A user resets a tripped motor relay with this push rod, or latches it down for automatic reset.

Datum: rod axis at the top plate's upper face; z up (mm).

- Plate: bore 5.2, with a cross slot 1.4 × 8.6 along y; lower face at z -3.5. A clockwise quarter turn under two sloping lands, open below, whose roofs fall from z -1.3 to -2.9 at 3.4 from the axis, leads to notches 1.4 wide along x, with their roof at z -2.4.
- Table at z -15.5 with a guide hole of 2.0, 1.8 deep; free below to z -22.8.
- Return spring on the table: 2.8 inside, 3.6 outside, 9.5 free, 7.3 long at rest. The rod must stand upright on the free spring during assembly.
- A sprung leaf touches the rod at x -2.0, z -7.2, with about 1 N. Move it 1.5 to 1.7 to the left when the rod is down 2.4, and no further at the full stroke of 3.
- Finger push 40 N; also turned by screwdriver.
- 100,000 a year.

The rod does its work on the leaf, so that profile comes first. A skirt of 2.0 mm radius touches the leaf at rest. A cone above it widens to 3.6 mm, and a straight collar follows. The leaf has moved 1.6 mm with the rod latched and moves no further at full stroke.

The collar's upper face stops the rod under the plate. Two ribs, 1.1 mm wide and 6.7 mm across, run in the cross slot and turn into the notches.

Below the spring's seat a 2.6 mm stem meets the table after 3 mm. At 40 N the ring around the guide hole carries 18 MPa. A 1.8 mm pin continues 3 mm below the table level, so 0.8 mm is still in the hole when the spring is at its free length.

The head stands 4.2 mm above the plate, with cross slots 1.8 mm deep for a screwdriver. PA6 V0, moulded in one piece, slides well and is tough enough for the ribs.

The model, in OpenSCAD:

```openscad
// Reset rod, upright on the z axis; the top plate's upper face, the brief's datum, is at z = 90.5 here.

$fn = 96;

DRAFT = 0.6;
PLATE_TOP = 90.5;
ROD_D = 5;
ROD_TOP = 94.7;
STROKE = 3;
ROD_SKIRT = 82.3;
ROD_CONE = [83.6, 85.6];
ROD_CONE_R = [2, 3.6];
ROD_COLLAR = 87;
GUIDE_D = 1.8;
GUIDE_L = 3;
STEM_D = 2.6;
ROD_FLOOR = 75;
SLOT_W = 1.1;
SLOT_DEPTH = 1.8;
EPS = 0.01;

r = ROD_D / 2;

// The half section from a spring's seat down: the stem that ends the stroke, and the pointed pin that guides.
function stem(seat, floor_z) =
    let (r = GUIDE_D / 2, end = floor_z - GUIDE_L)
    [
        [STEM_D / 2 + 0.04, seat],
        [STEM_D / 2, floor_z + STROKE],
        [r, floor_z + STROKE],
        [r - 0.06, end + 0.6],
        [r - 0.45, end],
        [0, end]
    ];

// below the plate: a straight collar, so that a held rod cannot stop a trip, the resetting cone, and the skirt that the NO leaf rests on
module rod() {
    rotate_extrude()
        polygon(concat(
            [
                [0, ROD_TOP],
                [r - 0.35, ROD_TOP],
                [r - 0.08, ROD_TOP - 0.3],
                [r, ROD_COLLAR],
                [ROD_CONE_R[1], ROD_COLLAR],
                [ROD_CONE_R[1], ROD_CONE[1]],
                [ROD_CONE_R[0], ROD_CONE[0]],
                [ROD_CONE_R[0], ROD_SKIRT]
            ],
            stem(ROD_SKIRT, ROD_FLOOR)
        ));

    translate([-1.1 / 2, -6.7 / 2, ROD_COLLAR - EPS])
        cube([1.1, 6.7, PLATE_TOP - ROD_COLLAR + EPS]);
}

module slots() {
    for (a = [0, 90])
        rotate(a)
            translate([-(ROD_D + 1) / 2, -SLOT_W / 2, ROD_TOP - SLOT_DEPTH])
                cube([ROD_D + 1, SLOT_W, SLOT_DEPTH + EPS]);
}

// flutes, from the collar up into the slots; their sizes are those at the rod's top
module flutes() {
    height = ROD_TOP - SLOT_DEPTH + EPS - ROD_COLLAR;
    low = (ROD_TOP - ROD_COLLAR) * tan(DRAFT);
    high = (SLOT_DEPTH - EPS) * tan(DRAFT);

    translate([0, 0, ROD_COLLAR]) {
        for (x = [r, -r])
            translate([x, 0, 0])
                linear_extrude(height = height,
                               scale = [(1.6 - 2 * high) / (1.6 - 2 * low),
                                        (1.1 - 2 * high) / (1.1 - 2 * low)])
                    square([1.6 - 2 * low, 1.1 - 2 * low], center = true);

        cylinder(h = height, r1 = 0.7 - low, r2 = 0.7 - high);
    }
}

difference() {
    rod();
    rotate(50) {
        slots();
        flutes();
    }
}
```
